Each finger of a parallel gripper rides on two swinging pairs of arms. This part is the upper arm of every pair, over a lower arm that is already designed.

- Its two pivots are 34 mm apart.
- At each, an M3 screw and locknut clamp it on the end of a brass sleeve 4.96 mm across. The locknut is 5.5 mm across flats.
- If one finger jams, the part may see 100 N along its length. Should the lower arm take no share, it also sees 0.56 N m of bending in its own plane.
- Neighbouring arms come close when the jaws are shut, so it should be slim.
- It sits at the far end of a robot arm, where weight costs payload.
- Children's hands will touch it.
- Quantity: 4,000 a year.

A flat bar with two eyes is enough, laser cut from 3 mm 5052. Tumbling takes off the sharp edges before anodising.

The eyes are 8 mm across. That covers the sleeve's end and gives the locknut a seat, with 2.45 mm of metal round each 3.1 mm hole. The holes are close on the M3 screws, because the clamped joint sets the pivot's position.

Between the eyes the bar narrows to 3.6 mm to keep it slim and light. The jammed finger decides that width: bending gives 556 / 6.48 = 86 MPa, and the 100 N along the bar adds 9. The total of 95 MPa stays below the alloy's yield of about 160. Fillets of 1.8 mm blend the bar into the eyes, where the bending is highest.

CAD program (build123d, mm):

```python
"""Link."""

from build123d import *

CLAW_SHEET = 3
LINK_L, LINK_W, LINK_EYE_D = 34, 3.6, 8  # the claw's edges are only tumbled, not rounded
LINK_HOLE_D = 3.1


def link_outline():
    with BuildSketch() as outline:
        Rectangle(LINK_L, LINK_W, align=(Align.MIN, Align.CENTER))
        with Locations((0, 0), (LINK_L, 0)):
            Circle(LINK_EYE_D / 2)
        fillet(outline.vertices().filter_by(lambda v: abs(abs(v.Y) - LINK_W / 2) < 1e-6), LINK_W / 2)
        with Locations((0, 0), (LINK_L, 0)):
            Circle(LINK_HOLE_D / 2, mode=Mode.SUBTRACT)
    return outline.sketch


with BuildPart() as link:
    extrude(link_outline(), amount=CLAW_SHEET)

result = link.part
```
